Design the output gear of a brush roller's drive in a robot vacuum cleaner. The owner pulls the roller out to clean it, and the gear stays in its housing.

Heights are from the housing's face on the roller's side:
- Bearings: plain 11.2 mm bores in nylon, from 0 to 2.9 mm and from 11.1 to 13.1 mm.
- End faces: a 14 mm boss at 5.2 mm and the lid at 11.1 mm.
- Mating gear: 32 teeth, module 0.6, 20 degrees, profile shift -0.3, 5.4 mm wide from 5.4 mm up, at 20.4 mm centres. This gear must turn slower by 9 to 8.
- Roller: a 6 mm square shaft with rounded corners enters by 5.4 mm, plus a short taper. It must slip in by hand, slightly out of line.
- 750 rpm; 0.045 N m running, 0.25 N m when jammed.
- Hair and grit arrive along the shaft.
- Quantity: 100,000 a year.

The ratio and centres give 36 teeth of module 0.6, shifted +0.3 to suit the mating gear. I mould it in acetal, which runs dry in the nylon bores, so the hub is its own bearing: 11 mm across, 13.1 mm long, with 0.2 mm of play.

A jam puts 0.25 N m / 10.8 mm = 23 N on the teeth. Over the full 5.4 mm width that is roughly 18 MPa at the root.

The drive is a 6.4 mm square hole. Its 0.4 mm of play lets the roller's shaft find its way in and run slightly out of line. About 1.2 mm of wall remains at the corners. The hole goes right through, because hair would pack into a blind one until the shaft no longer seated.

Solid, the gear would be thick between hub and teeth and would sink there. A recess from the lid's side leaves a web of 2.5 mm.

The part in build123d (millimetres):

```python
"""Roller gear."""

from functools import cache
from math import acos, cos, degrees, radians, sin, tan
from build123d import *

def polar(r, angle, centre=(0, 0)):
    return centre[0] + r * cos(radians(angle)), centre[1] + r * sin(radians(angle))


WALL = 2
DRAFT = 0.6
FINE = 0.6
ROLLER_TEETH = 36
SHIFT = 0.3
BACKLASH = 0.07
FACE = 2.5
LEVEL = 3.2
FIRST_LEVEL = 2.2
WIDE_FACE = 5.4
DRIVE_SQUARE = 6
DRIVE_H = FIRST_LEVEL + LEVEL + WIDE_FACE + 0.3


def polygon(*corners):
    """A flat outline; a third number rounds that corner."""
    with BuildSketch(mode=Mode.PRIVATE) as sketch:
        Polygon(*[c[:2] for c in corners], align=None)
        for corner in (c for c in corners if len(c) > 2):
            fillet(sketch.vertices().sort_by_distance((*corner[:2], 0))[0], corner[2])
    return sketch.face()


def rect(x0, x1, y0, y1, r=0):
    return polygon(*[(x, y, r) if r else (x, y) for x, y in ((x0, y0), (x1, y0), (x1, y1), (x0, y1))])


def centred(w, h, r=0, at=(0, 0)):
    return rect(at[0] - w / 2, at[0] + w / 2, at[1] - h / 2, at[1] + h / 2, r)


def prism(sketch, z0, z1, draft=DRAFT):
    """The sketch at z0, drawn up or down to z1 and narrowing on the way."""
    face, way = sketch if sketch.normal_at().Z > 0 else -sketch, (0, 0, abs(z1 - z0))
    solid = Solid.extrude_taper(face, way, draft) if draft else Solid.extrude(face, way)
    return Pos(0, 0, z0) * (solid if (solid.center().Z > 0) == (z1 > z0) else solid.mirror(Plane.XY))


def turned(*points, at=(0, 0)):
    """A section of (radius, height) points, turned about Z."""
    return Pos(*at) * Solid.revolve(Plane.XZ * polygon(*points), 360, Axis.Z)


def cut(*solids):
    add(list(solids), mode=Mode.SUBTRACT)


def teeth(module, count, shift):
    """The outline of a spur gear, with a tooth on +X."""
    pitch_r = module * count / 2
    base, tip, root = pitch_r * cos(radians(20)), pitch_r + module * (1 + shift), pitch_r - module * (1.25 - shift)
    involute = lambda r: degrees(tan(acos(base / r)) - acos(base / r))
    at_pitch = 90 / count + degrees((module * shift * tan(radians(20)) - BACKLASH / 2) / pitch_r)
    half = lambda r: at_pitch + involute(pitch_r) - involute(max(r, base))
    flank, edges = (root, (max(root, base) + tip) / 2, tip), []
    for k in range(count):
        turn = 360 * k / count
        rise, fall = [polar(r, turn - half(r)) for r in flank], [polar(r, turn + half(r)) for r in flank[::-1]]
        edges += [Edge.make_three_point_arc(*rise), Edge.make_line(rise[-1], fall[0]), Edge.make_three_point_arc(*fall)]
        edges.append(Edge.make_line(fall[-1], polar(root, turn + 360 / count - half(root))))
    return Face(Wire(edges))


GEAR_LEVELS = [FIRST_LEVEL + k * LEVEL for k in range(3)]


@cache
def make_roller_gear():
    low, top = GEAR_LEVELS[1], DRIVE_H + WALL
    with BuildPart() as gear:
        add([prism(teeth(FINE, ROLLER_TEETH, SHIFT), low, low + WIDE_FACE, 0)])
        cut(turned((0, low + WIDE_FACE), (8.4, low + WIDE_FACE), (8.3, low + FACE), (0, low + FACE)))
        add(turned((0, 0), (5.2, 0), (5.5, 0.3), (5.5, top - 0.3), (5.2, top), (0, top)))
        cut(prism(centred(DRIVE_SQUARE + 0.4, DRIVE_SQUARE + 0.4, 0.6), 0, top))  # open right through, so that hair can't pack in it
    return gear.part


result = make_roller_gear()
```
